Design the gear that drives the output wheel of a micro servo. It turns freely on a fixed, hardened 1 mm pin at up to about 490 rpm, and carries up to 57 mN·m, friction included, when the output is stalled. Kerb hits come back through it.

Measure from the thrust collar of the gear below, z = 0. The driving pinion has 13 teeth, module 0.2, 25°, shifted +0.5, and stands 5.3 mm away with teeth up to z = 1.23. On the same axis as that pinion is the output wheel: 32 teeth, module 0.25, 25°, from z = 1.38 to 3.58. The cover's thrust face is at z = 3.73, and from z = 2.18 up the cover leaves a 3.6 mm hole round the pin. Keep 0.03 mm of end play at each end. The parts are greased; 5,000 a year.

Both meshes lie on the same 5.3 mm centres. Against 13 teeth of module 0.2 that gives a wheel of 40. Against 32 teeth of module 0.25 it gives 10.4, so I take a pinion of 10 and let the mesh run 0.05 mm wide.

At 57 mN·m the pinion's teeth carry at most 57 / 1.26 = 45 N. Over 2.2 mm, with a form factor of 0.4, that is about 205 MPa before any shock, so the steel is case-hardened. Teeth this small are moulded, with wheel and pinion in one piece and no joint to slip.

The wheel is 1.2 mm thick. The pinion is shifted outward by 0.4 module, which leaves 0.53 mm of steel between its tooth roots and the bore. A 2 mm collar above the teeth takes the thrust, so the tooth ends never rub on the cover. After hardening, the bore is honed to 1.015 mm and the two ends are ground to length.

CAD program (FreeCAD, mm):

```python
"""Third gear. z = 0 is the wheel's underside, which lies at z = 0.03 in the brief."""

import math
import FreeCAD as App
import Part
from FreeCAD import Vector

length = 20
edge_break = 0.1
stages = [(0.15, 9, 38, 0.5, 20, 0.03, 0.5), (0.2, 9, 44, 0.5, 20, 0.03, 0.7), (0.2, 13, 40, 0.5, 25, 0.02, 1.2), (0.25, 10, 32, 0.4, 25, 0.035, 2.2)]
pinion_addendum = 0.9
wheel_gap, end_play, bore_play = 0.15, 0.03, 0.015  # between the wheels, between ground faces, and in the greased bores
centres = [m * (pinion + wheel) / 2 for m, pinion, wheel, *_ in stages]
centres[3] = centres[2]  # the last mesh is spread to suit the others, which thickens its wheel's teeth
faces = [face for *_, face in stages]
pin_d = 1
collar_ds = (1.45, 2.25, 2)


def polar(r, degrees):
    return Vector(r * math.cos(math.radians(degrees)), r * math.sin(math.radians(degrees)), 0)


def involute(angle):
    return math.tan(angle) - angle


def gear_outline(stage, wheel):
    """Involute teeth with round roots. Pinions are shifted outward; wheels as far as the centre distance asks, and are thinned by the backlash."""
    m, pinion_teeth, wheel_teeth, pinion_shift, pressure_angle, backlash, _ = stages[stage]
    alpha, pair = math.radians(pressure_angle), (pinion_teeth + wheel_teeth) / 2
    wheel_shift = (involute(math.acos(m * pair * math.cos(alpha) / centres[stage])) - involute(alpha)) * pair / math.tan(alpha) - pinion_shift
    teeth, shift, addendum, play = (wheel_teeth, wheel_shift, 1, backlash) if wheel else (pinion_teeth, pinion_shift, pinion_addendum, 0)
    pitch_r, step = m * teeth / 2, 360 / teeth
    base_r, tip_r, root_r = pitch_r * math.cos(alpha), pitch_r + m * (addendum + shift), pitch_r - m * (1.25 - shift)
    foot_r = root_r + 0.25 * m
    radii = [foot_r + (tip_r - foot_r) * t for t in ((0, 0.5, 1) if teeth > 35 else (0, 0.15, 0.35, 0.65, 1))]  # a strongly curved flank takes two arcs

    def half(r):
        thickness = m * (math.pi / 2 + 2 * shift * math.tan(alpha)) - play
        return math.degrees(thickness / (2 * pitch_r) + involute(alpha) - involute(math.acos(min(1, base_r / r))))

    # every second point is an arc's end, the others lie midway on the arcs
    points = []
    for a in (k * step for k in range(teeth)):
        points += [polar(r, a - half(r)) for r in radii]
        points.append(polar(tip_r, a))
        points += [polar(r, a + half(r)) for r in reversed(radii)]
        points.append(polar(root_r, a + step / 2))
    points.append(points[0])
    arcs = [Part.Arc(*points[k:k + 3]).toShape() for k in range(0, len(points) - 1, 2)]
    return Part.Face(Part.Wire(arcs))


def pinion_blank(stage, height):
    """A pinion on z = 0, with its teeth chamfered at the upper end, which slides into mesh."""
    m, teeth, _, shift, *_ = stages[stage]
    top_r = m * (teeth / 2 + pinion_addendum + shift) - edge_break
    blank = gear_outline(stage, wheel=False).extrude(Vector(0, 0, height))
    return blank.common(Part.makeCone(top_r + height, top_r, height))


bore = pin_d + bore_play
stage = 2

height = faces[stage] + wheel_gap + faces[stage + 1]
wheel = gear_outline(stage, wheel=True).extrude(Vector(0, 0, faces[stage]))
pinion = pinion_blank(stage + 1, height)
collar = Part.makeCylinder(collar_ds[stage] / 2, height + wheel_gap - end_play)
gear = wheel.fuse(pinion).fuse(collar).removeSplitter()

result = gear.cut(Part.makeCylinder(bore / 2, length, Vector(0, 0, -length / 2)))
Part.show(result)
```
